- Job: keep a thin plastic wing film from lifting off the peg that pins its root, on a 14 g flapping toy.
- Peg: nylon, 1.1 mm across, upright. Its tip is the datum.
- The film lies in a V round the peg, each flank rising at 29° as drawn and swinging between about 17° and 35° with each wing beat, with a fold of 1.4 mm inside radius. The bottom of the fold is 1.6 mm below the peg's tip.
- Pull: at worst the whole bird's weight, 0.14 N, straight up, repeated with each wing beat.
- The cap goes on last, by hand, from above, and is never taken off.
- Children handle the bird by its back, so nothing sharp on top.
- Two pegs per bird, 200,000 a year.

A round washer would hold the film at one spot. I make the cap oblong, 4.4 mm along the root and 2.3 mm across, so that it spreads the hold along the fold. At that width its lower long edges come down just over the two flanks of the V, with its underside 1.1 mm below the peg's tip. When the flanks swing up to 35°, the film under these edges stands 0.5 mm above the bottom of the fold, as high as the cap's underside, so it would rub on sharp edges with each beat and could chafe through. I therefore round the lower outer edge to 0.25 mm all round. At 35° the film then clears it by about 0.1 mm, and when the pull lifts the film, it bears on the round.

It is moulded in nylon like the peg and glued on. The hole is 1.22 mm, which leaves 0.06 mm all round for glue. Over 1.1 mm of peg the glued area is about 3.8 mm², and 0.14 N on it is next to nothing. The cap is 1.2 mm high, so the peg ends 0.1 mm below its top and nothing sticks out. The top edge is rounded to 0.4 mm for fingers. The mould parts on the straight side between the two rounds, so its line stays off the film. A small chamfer under the hole finds the peg when the cap is put on by hand.

CAD program (build123d, mm):

```python
"""Wing cap. z = 0 is its underside, 1.1 mm below the peg's tip; X runs along the wing's root."""

import math
from build123d import *

GLUE_GAP = 0.06
PEG_D = 1.1
CAP_L = 4.4
CAP_W = 2.3
CAP_H = 1.2
sin, cos, tan = (lambda a, f=f: f(math.radians(a)) for f in (math.sin, math.cos, math.tan))
UP = (Align.CENTER, Align.CENTER, Align.MIN)


def boss(d, z0, z1, at=(0, 0), draft=0, mode=Mode.ADD):
    """A round post or hole, d across at z0."""
    ends = [d / 2, d / 2 - abs(z1 - z0) * tan(draft)][:: 1 if z1 > z0 else -1]
    with Locations((*at, min(z0, z1))):
        return Cone(*ends, abs(z1 - z0), align=UP, mode=mode) if draft else Cylinder(d / 2, abs(z1 - z0), align=UP, mode=mode)


def lead_in(d, z, way, at=(0, 0), size=0.15):
    """The chamfer at the mouth of a bore that runs from z toward way."""
    boss(d + 2 * size, z, z + way * size, at, 45, Mode.SUBTRACT)


with BuildPart() as cap:
    with BuildSketch():
        SlotOverall(CAP_L, CAP_W)
    extrude(amount=CAP_H)
    fillet(cap.edges().group_by(Axis.Z)[-1], 0.4)
    fillet(cap.edges().group_by(Axis.Z)[0], 0.25)  # the film bears on this edge when it lifts
    boss(PEG_D + 2 * GLUE_GAP, 0, CAP_H, mode=Mode.SUBTRACT)
    lead_in(PEG_D + 2 * GLUE_GAP, 0, 1)

result = cap.part
```
